- Case body of a plug-in mains module. Datum: x from middle, y back from front face, z up from underside.
- Bay 145.5 wide; two 20 wide stops at x ±50, y 257, reach z 4.75.
- Board underside z 8, M3 fixings at (-64,25) (64,25) (-10,25) (64,96) (64,143) (-49,149) (0,173) (-44,248) (44,248). M4 earth stud at (-20,10).
- Through the rear: card 47 wide, z 8 to 9.6; two 4 mm pins at x ±34, z 17, setting height within 0.1; 8 l/s of air.
- Front plate, 1.5 thick: side tabs with M3 threads at y 10, left z 21 and 39, right z 37 and 55. Its lower edge has a notch 23 wide, 2 high at x -54, under the mains inlet.
- Lid fits between the walls, top z 81; M3 nuts at y 40 and 220, z 73.5.
- 4,500 a year.

Floor, two sides and back are one piece of 1.0 mm galvanised steel, punched and folded. The zinc leaves bare metal for earthing.

At 144.2 wide it has 1.3 of play in the bay. The side walls end in lead-ins of 20 degrees, nearly 3 deep, so they don't catch on the way in. Screws in the sides must sit flush: a 4.6 mm countersunk head sinks 0.7, within the sheet.

The back wall carries 22 x 9 vents, 5 square with 1 mm webs. That is 4,950 mm², or 1.6 m/s at 8 l/s. Below them are a 52 x 8 window for the card and two slots, 4.6 wide and 4.2 high, for the pins: 0.1 up and down, 0.3 sideways. Its foot meets the stops.

Standoffs and the earth stud are pressed into the floor. At the front left a tab passes through the plate's notch and turns up 7.5 in front of it, so a tugged cord can't pull that edge forward.

CAD program (CadQuery, mm):

```python
"""Tray."""

import math

import cadquery as cq

SHELL_T = 1.5
RUNNER_H = 1.5
VENT = 5
DECK = SHELL_T + RUNNER_H
CASE_W = 144.2
PLATE_T = 1.5
CASE_D = 257
CASE_H = 81
CASE_T = 1
TRAY_VENTS = (22, 9)
TRAY_VENTS_Z = 47.5
RAMP_FROM, RAMP, RAMP_ANGLE, SIDE_RAMP, TRAY_END_H = 247.5, 8, 20, 72, 78  # lid and walls end in lead-ins, 2.8 deep
PLATE_TABS = ((-1, 30), (1, 46))
HOOK_X, HOOK = -54, (22, 7.5)  # a tab of the tray, turned up in front of the plate
SINK_HOLE = 3.2
SINK_CONE = 4.6
PCB = 1.6
STANDOFF = 8
STANDOFF_D = 4.2
BOARD_TOP = STANDOFF + PCB
BOARD_HOLES = ((-64, 25), (64, 25), (-49, 149), (64, 143), (-44, 248), (44, 248), (-10, 25), (0, 173), (64, 96))
CARD_WINDOW = (52, 8)
EARTH_AT = (-20, 10)
PIN_X = 34
PIN_Z = 20
PIN_HOLE = (4.6, 4.2)
X, Y, Z = cq.Vector(1, 0, 0), cq.Vector(0, 1, 0), cq.Vector(0, 0, 1)


def fold(root, out, up, width, leg, t, angle):
    """A bend toward up and its straight leg; root is the middle of the line where it leaves the outside face."""
    a = math.radians(angle)

    def at(r, a, along=0):
        return (r * math.sin(a) + along * math.cos(a), 2 * t - r * math.cos(a) + along * math.sin(a))

    return (
        cq.Workplane(cq.Plane(root, out, out.cross(up)))
        .moveTo(0, 0)
        .threePointArc(at(2 * t, a / 2), at(2 * t, a))
        .lineTo(*at(2 * t, a, leg))
        .lineTo(*at(t, a, leg))
        .lineTo(*at(t, a))
        .threePointArc(at(t, a / 2), (0, t))
        .close()
        .extrude(width / 2, both=True)
    )


def flange(corner, out, up, width, height, t):
    """A square bend and its leg; corner is the middle of the outside edge as if it were sharp."""
    return fold(cq.Vector(*corner) - out * (2 * t), out, up, width, height - 2 * t, t, 90)


def panel(xs, ys, zs):
    """A flat panel between its limits in x, y and z."""
    size = [max(v) - min(v) for v in (xs, ys, zs)]
    return cq.Workplane("XY", origin=(min(xs), min(ys), min(zs))).box(*size, centered=False)


t, side, wall, end = CASE_T, CASE_W / 2, CASE_H - CASE_T, CASE_D - 2 * CASE_T
tray = panel((2 * t - side, side - 2 * t), (PLATE_T, end), (0, t))
tray = tray.union(panel((HOOK_X - HOOK[0] / 2, HOOK_X + HOOK[0] / 2), (t, PLATE_T), (0, t)))
for s in (-1, 1):
    tray = tray.union(
        flange((s * side, (PLATE_T + RAMP_FROM) / 2, 0), X * s, Z, RAMP_FROM - PLATE_T, wall, t)
    )
    tray = tray.union(fold((s * side, RAMP_FROM, wall / 2), Y, X * -s, SIDE_RAMP, RAMP, t, RAMP_ANGLE))
tray = tray.union(flange((0, CASE_D, 0), Y, Z, CASE_W - 4 * t, TRAY_END_H, t))
tray = tray.union(flange((HOOK_X, -t, 0), Y * -1, Z, *HOOK, t))

tray = (
    tray.copyWorkplane(cq.Workplane("XZ", origin=(0, CASE_D, 0)))
    .pushPoints([(0, BOARD_TOP)])
    .rect(*CARD_WINDOW)
    .pushPoints([(-PIN_X, PIN_Z - DECK), (PIN_X, PIN_Z - DECK)])
    .slot2D(*PIN_HOLE)
    .cutBlind(t)
)
tray = (
    tray.copyWorkplane(cq.Workplane("XY"))
    .pushPoints(BOARD_HOLES)
    .circle(STANDOFF_D / 2)
    .pushPoints([EARTH_AT])
    .circle(4 / 2)
    .cutBlind(t)
)

# screws of the plate and of the lid, countersunk from outside
for s, z in PLATE_TABS:
    seats = [(s * 10, z - 9), (s * 10, z + 9), (s * 40, CASE_H - 7.5), (s * 220, CASE_H - 7.5)]
    tray = (
        tray.copyWorkplane(cq.Workplane(cq.Plane((s * side, 0, 0), (0, s, 0), (s, 0, 0))))
        .pushPoints(seats)
        .cskHole(SINK_HOLE, SINK_CONE, 90, depth=t)
    )

# a field of square vents
tray = (
    tray.copyWorkplane(cq.Workplane("XZ", origin=(0, CASE_D, TRAY_VENTS_Z)))
    .rarray(VENT + t, VENT + t, *TRAY_VENTS)
    .rect(VENT, VENT)
    .cutBlind(t)
)

result = tray
```
